A small gearhead ends in this plate, which must pass 3 N m into a plastic housing and never work loose. Zero is the motor's axis; angles run from +y toward +z.

The plate drops into a 36.1 mm bore against a plastic floor. The floor has three 5.2 mm holes at 12.5 mm radius, at 20°, 207° and 310°. M3 screws with 6.9 mm flanges come through them from the far side, where the floor is 1.4 ± 0.06 mm thick.

On the gear side it takes a 12 mm flanged bush at y 0, z 6.5 (up to 530 N), and steadies two 2.5 mm pins at 10 mm radius, 177.6° and 237.6° (up to 330 N). Three pillars at 15.2 mm radius, 44°, 136° and 280°, receive M2 countersunk screws, which must lie flush with the front.

The gearhead is greased. 100,000 a year.

Plastic clamped under a screw creeps, so the torque should not depend on clamping. I draw three collars up from the sheet, 5 mm outside, which fill the floor's holes and take 80 N each. They stand 1.3 mm high against a floor of 1.4 mm: the screws squeeze the plastic by 0.1 mm and then stop on steel. That needs the collars faced to ± 0.03 mm after stamping.

The collars are tapped M3, with the mouth relieved to 3.1 mm over 0.8 mm for the fillet under the screw's head.

The plate is 2 mm mild steel, 35.8 mm across. Each pin bears on 1.7 mm of it: 330/(2.5 × 1.7) = 78 MPa. The pin holes are reamed to 2.57 mm, which leaves a little room after zinc plating, and they open toward the gears so that the plate drops over both pins. The pillars' holes are countersunk to 4.5 mm in front.

The model, in CadQuery:

```python
"""Front plate. Its x and y are the brief's y and z; its z runs from the gear side, at 0, toward the plastic floor."""

from math import acos, cos, degrees, radians, sin
import cadquery as cq

LEAD_IN = 0.3
AXLE_Z = 6.5
FRONT_PLATE_R, FRONT_PLATE_T = 17.9, 2
PILLAR_CIRCLE_R = 15.2
PILLAR_ANGLES = (44, 136, 280)
PLATE_SCREW_CLEAR_D = 2.2
PLATE_SCREW_HEAD_D = 4.5
COLLAR_THREAD, COLLAR_H, COLLAR_CIRCLE_R, COLLAR_ANGLES = 3, 1.3, 12.5, (20, 207, 310)
COLLAR_D, COLLAR_TOP = COLLAR_THREAD + FRONT_PLATE_T, FRONT_PLATE_T + COLLAR_H
RUN_OUT_D, RUN_OUT_L = 3.1, 0.8  # each collar's mouth clears the fillet and the thread's run-out under its screw's head
MODULE = 0.5
LAST_MODULE = 0.6
PINION_TEETH, LAST_PINION_TEETH, WHEEL_TEETH = 10, 9, 30
CENTRES = MODULE * (PINION_TEETH + WHEEL_TEETH) / 2
LAST_CENTRES = LAST_MODULE * (LAST_PINION_TEETH + WHEEL_TEETH) / 2
GEAR_PIN_D = 2.5
PIN_GUIDE_D = 2.57
BUSH_D = 12


def polar(r, angle):
    return r * cos(radians(angle)), r * sin(radians(angle))


OUTPUT = (0, AXLE_Z)
FIRST_PIN_ANGLE = 90 + degrees(acos((CENTRES**2 + AXLE_Z**2 - LAST_CENTRES**2) / (2 * CENTRES * AXLE_Z)))
FIRST_PIN, SECOND_PIN = polar(CENTRES, FIRST_PIN_ANGLE), polar(CENTRES, FIRST_PIN_ANGLE + 60)
PILLARS = [polar(PILLAR_CIRCLE_R, angle) for angle in PILLAR_ANGLES]
COLLARS = [polar(COLLAR_CIRCLE_R, angle) for angle in COLLAR_ANGLES]
UNDERSIDE = cq.Plane(origin=(0, 0, 0), xDir=(1, 0, 0), normal=(0, 0, -1))


def from_below(*spots):
    """Places for holes that enter a piece at z = 0."""
    return [(x, -y) for x, y in spots]  # the underside's y axis points the other way


plate = (
    cq.Workplane("XY")
    .circle(FRONT_PLATE_R)
    .extrude(FRONT_PLATE_T)
    .pushPoints(COLLARS)
    .circle(COLLAR_D / 2)
    .extrude(COLLAR_TOP)
)
plate = (
    plate.copyWorkplane(cq.Workplane("XY", origin=(0, 0, COLLAR_TOP)))
    .pushPoints(COLLARS)
    .hole(COLLAR_THREAD)
    .pushPoints(COLLARS)
    .cskHole(RUN_OUT_D, COLLAR_THREAD + 2 * LEAD_IN, 90, depth=RUN_OUT_L)
)
plate = (
    plate.copyWorkplane(cq.Workplane(UNDERSIDE))
    .pushPoints(from_below(OUTPUT))
    .cskHole(BUSH_D, BUSH_D + 2 * LEAD_IN, 90)
    .pushPoints(from_below(FIRST_PIN, SECOND_PIN))
    .cskHole(PIN_GUIDE_D, GEAR_PIN_D + 2 * LEAD_IN, 90)
)
plate = (
    plate.copyWorkplane(cq.Workplane("XY", origin=(0, 0, FRONT_PLATE_T)))
    .pushPoints(PILLARS)
    .cskHole(PLATE_SCREW_CLEAR_D, PLATE_SCREW_HEAD_D, 90)
)

result = plate
```
